Both ends of a robot's hollow beam need closing, 600 pieces a year.

The beam ends in a flat steel plate, 300 wide and 200 high, with corners of radius 14 and a window of 220 x 120 in its middle. Fitters reach through this window to tighten screws inside the beam, so the closure must come off with a hand tool. From the plate's centre, M5 threads stand at 125 to each side and 75 up and down.

On top of the beam, strips lie at 92 to 132 from the centre on both sides and stand 10 above the beam's top face. Seen from the end, their raw ends should be hidden. There is no load beyond a knock from a passing crate, and the hall's air carries dust and oil mist. Nothing limits the room in front of the end.

A flat sheet is enough: the end plate behind it is flat and carries it all round the window. I use 3 mm DC01, laser-cut and powder-coated, with no folds.

It is 296 mm wide, 2 mm inside the beam's edge on each side, and its lower edge also stays 2 mm up. No edge stands out there to catch a sling or a sleeve.

At the top corners two ears, 55 mm wide, rise 12 mm above the beam's top face. They cover the 10 mm strips as seen from the end. Between the ears the edge is level with the beam's top.

Four M5 button screws at the given threads hold it. Their low heads leave little to snag, and one hex key opens the window for the fitters. The outline is symmetrical, so the same piece fits either end.

CAD program (build123d, mm):

```python
"""End cap."""

import math
from dataclasses import dataclass, field, replace
from itertools import product as every
from build123d import *

EX = Vector(1, 0, 0)
EY = Vector(0, 1, 0)
BEAM_W = 300
BEAM_H = 200
BEAM_R = 14
CAP_T, CAP_EAR, CAP_EAR_W = 3, 12, 55
PITCH = {3: 0.5, 4: 0.7, 5: 0.8, 6: 1, 8: 1.25, 10: 1.5, 12: 1.75, 16: 2}
CLEARANCE = {3: 3.4, 4: 4.5, 5: 5.5, 6: 6.6, 8: 9, 10: 11, 12: 13.5}
COUNTERBORE = {4: 8, 5: 10, 6: 11, 8: 14, 10: 18, 12: 20}
CLINCH = {4: (5.4, 7.9, 2), 5: (6.4, 8.7, 2), 6: (8.7, 11, 4)}  # shank, body, height
CAP, BUTTON, HEX = "ISO4762", "ISO7380", "ISO4017"
SCREW_KINDS = {CAP: "Cap screw", BUTTON: "Button screw", HEX: "Hexagon bolt"}
HERE = Location()


def about(middle, half):
    return middle - half, middle + half


def facing(way, xs, ys, zs):
    """A place at each combination of the coordinates, with its z along way."""
    return [Plane(p, z_dir=way).location for p in every(*(v if isinstance(v, (tuple, list, range)) else [v] for v in (xs, ys, zs)))]


def within(frame, places):
    return [frame.inverse() * p for p in places]


def point(place):
    return [round(v, 3) for v in place.position]


def rod(d, start, end, places=(HERE,), mode=Mode.ADD):
    with Locations(*[p * Pos(0, 0, (start + end) / 2) for p in places]):
        Cylinder(d / 2, abs(end - start), mode=mode)


def hole(d, start, end, places=(HERE,)):
    rod(d, start, end, places, Mode.SUBTRACT)


def outline(*corners):
    """A polygon through (u, v) or (u, v, corner radius)."""
    with BuildSketch() as sketch:
        Polygon(*[c[:2] for c in corners], align=None)
        for u, v, r in (c for c in corners if len(c) > 2):
            fillet(sketch.vertices().sort_by_distance((u, v, 0))[0], r)
    return sketch.sketch


def prism(sketch, plane, start, end, mode=Mode.ADD):
    """The sketch on that plane, extruded from start to end along its normal."""
    extrude(plane.offset(start) * sketch, end - start, dir=plane.z_dir, mode=mode)


@dataclass
class Bolts:
    """Screws of one size. Each place lies on the face of the tapped piece, with z toward the head."""

    d: int
    length: int
    grip: float
    at: list
    standard: str = CAP
    copies: list = field(default_factory=list)

    @property
    def name(self):
        return f"{SCREW_KINDS[self.standard]} M{self.d}x{self.length}"

    def on(self, *frames):
        return replace(self, at=[f * p for f in frames for p in self.at])

    def clear(self, frame=HERE, thick=None, start=0, play=0):
        """Clearance holes, counterbored where the piece is thicker than the grip."""
        places, thick = within(frame, self.at), thick or self.grip
        hole(CLEARANCE[self.d] + play, start, thick, places)
        if thick > self.grip:
            hole(COUNTERBORE[self.d], self.grip, thick, places)

    def tap(self, frame=HERE, through=None, start=0):
        """Tapped holes: through a wall, or blind with room for the tap."""
        places, pitch = within(frame, self.at), PITCH[self.d]
        depth = through or math.ceil(self.length - self.grip + 1.5 * pitch)
        hole(self.d, -start, -start - depth, places)
        if not through:
            hole(round(self.d - pitch, 1), -depth, -depth - math.ceil(2 * pitch), places)

    def clinch(self, frame, thick):
        """Holes for clinch nuts, in sheet that is too thin to tap."""
        hole(CLINCH[self.d][0], -thick, 0, within(frame, self.at))

    def threads(self, depth, frame=HERE):
        return [thread(self.d, p, -depth) for p in within(frame, self.at)]


def thread(d, place, length, male=False, pitch=None):
    return {"male": male, "d": d, "pitch": pitch or PITCH[d], "from": point(place), "to": point(place * Pos(0, 0, length))}


CAP_BOLTS = Bolts(5, 10, CAP_T, facing(-EY, about(0, 125), 0, about(0, 75)), BUTTON)
ACROSS_Y = Plane((0, 0, 0), x_dir=EX, z_dir=-EY)  # sketches in x and z; the normal points to -y

w, h = BEAM_W / 2 - 2, BEAM_H / 2
ear = w - CAP_EAR_W
with BuildPart() as cap:
    top = [(w, h + CAP_EAR, 20), (ear, h + CAP_EAR, 10), (ear - 20, h, 10)]
    prism(outline((-w, 2 - h, BEAM_R), (w, 2 - h, BEAM_R), *top, *[(-u, v, r) for u, v, r in top[::-1]]), ACROSS_Y, 0, CAP_T)
    CAP_BOLTS.clear()

result = cap.part
```
